- Keeps a wheel axle's bearing in its side plate; one at each end of two axles, 48 a year.
- Datum: a faced seat of 142 on the plate, square to the axle.
- The bearing's outer ring is 100 across and stands 3 mm proud of the seat. It must keep 0.25 of end play. Its seal, inside 89, must not be touched.
- A collar of 64 turns with the axle and passes through the cap.
- The plate has four M6 threads on a circle of 120.
- Screw heads on a gear turn past, 11 mm from the seat.
- Thrust: up to 7 kN when the loaded car runs askew on its rails.
- Scale dust and oil all round.

Eleven millimetres to the turning screw heads decides the profile. The cap is 8 thick and its four M6 screws are countersunk, since a standing head would be struck.

A recess of 100.1, 3.25 deep, fits over the proud ring. It centres the cap and leaves the 0.25 of play. Inside 90 the cap is relieved by 1 more, so it touches only the outer ring and clears the seal. The bore of 65 leaves 0.5 round the collar, which keeps coarse scale out without rubbing.

A thrust of 7 kN puts about 90 MPa in the screws. The cap is turned in C45 from a laser-cut ring, which saves boring out solid bar, and is blackened because paint would upset the recess's depth.

The model, in FreeCAD:

```python
"""Bearing cap. Its recess centres on the bearing's outer ring. The two caps of an axle locate it between them, without clamping it."""

from math import cos, radians, sin

import FreeCAD as App
import Part
from FreeCAD import Vector

CLEAR = {4: 4.5, 6: 6.6, 8: 9, 10: 11, 16: 17.5, 24: 26}  # ISO 273, medium
SIDE_IN = 160
BEARING_D = 100
BEARING_W = 31
SHOULDER_D = 64
BEARING_Y = SIDE_IN
CAP_D, CAP_T, CAP_PCD, CAP_SCREWS, CAP_SCREW = 140, 8, 120, 4, 6
CAP_Y = 188
END_PLAY = 0.25  # between each outer ring and its cap
CAP_RECESS = BEARING_Y + BEARING_W + END_PLAY - CAP_Y
CAP_RELIEF_D, CAP_RELIEF = 90, 1  # the cap touches the outer ring only
CAP_SINK_D = 2.24 * CAP_SCREW  # ISO 10642
CAP_BORE = SHOULDER_D + 1


def section(*corners):
    """Half section of a turned piece, from corners (diameter, z)."""
    points = [Vector(d / 2, 0, z) for d, z in corners]
    return Part.Face(Part.makePolygon(points + points[:1]))


def circle_of(pcd, count, start=0):
    """Places on a bolt circle."""
    turns = [radians(start + k * 360 / count) for k in range(count)]
    return [(pcd / 2 * cos(a), pcd / 2 * sin(a)) for a in turns]


CAP_HOLES = circle_of(CAP_PCD, CAP_SCREWS, 45)

recess, floor = BEARING_D + 0.1, CAP_RECESS + CAP_RELIEF
cap = section((CAP_BORE, floor), (CAP_RELIEF_D, floor), (CAP_RELIEF_D, CAP_RECESS), (recess, CAP_RECESS), (recess, 0.5), (recess + 1, 0),
              (CAP_D, 0), (CAP_D, CAP_T - 1), (CAP_D - 2, CAP_T), (CAP_BORE + 2, CAP_T), (CAP_BORE, CAP_T - 1)
              ).revolve(Vector(0, 0, 0), Vector(0, 0, 1), 360)

hole_r, sink_r = CLEAR[CAP_SCREW] / 2, CAP_SINK_D / 2
sink = sink_r - hole_r  # depth of the 90 degree countersink
for x, y in CAP_HOLES:
    cap = cap.cut(Part.makeCylinder(hole_r, CAP_T + 2, Vector(x, y, -1)))
    cap = cap.cut(Part.makeCone(hole_r, sink_r, sink, Vector(x, y, CAP_T - sink)))

result = cap
Part.show(result)
```
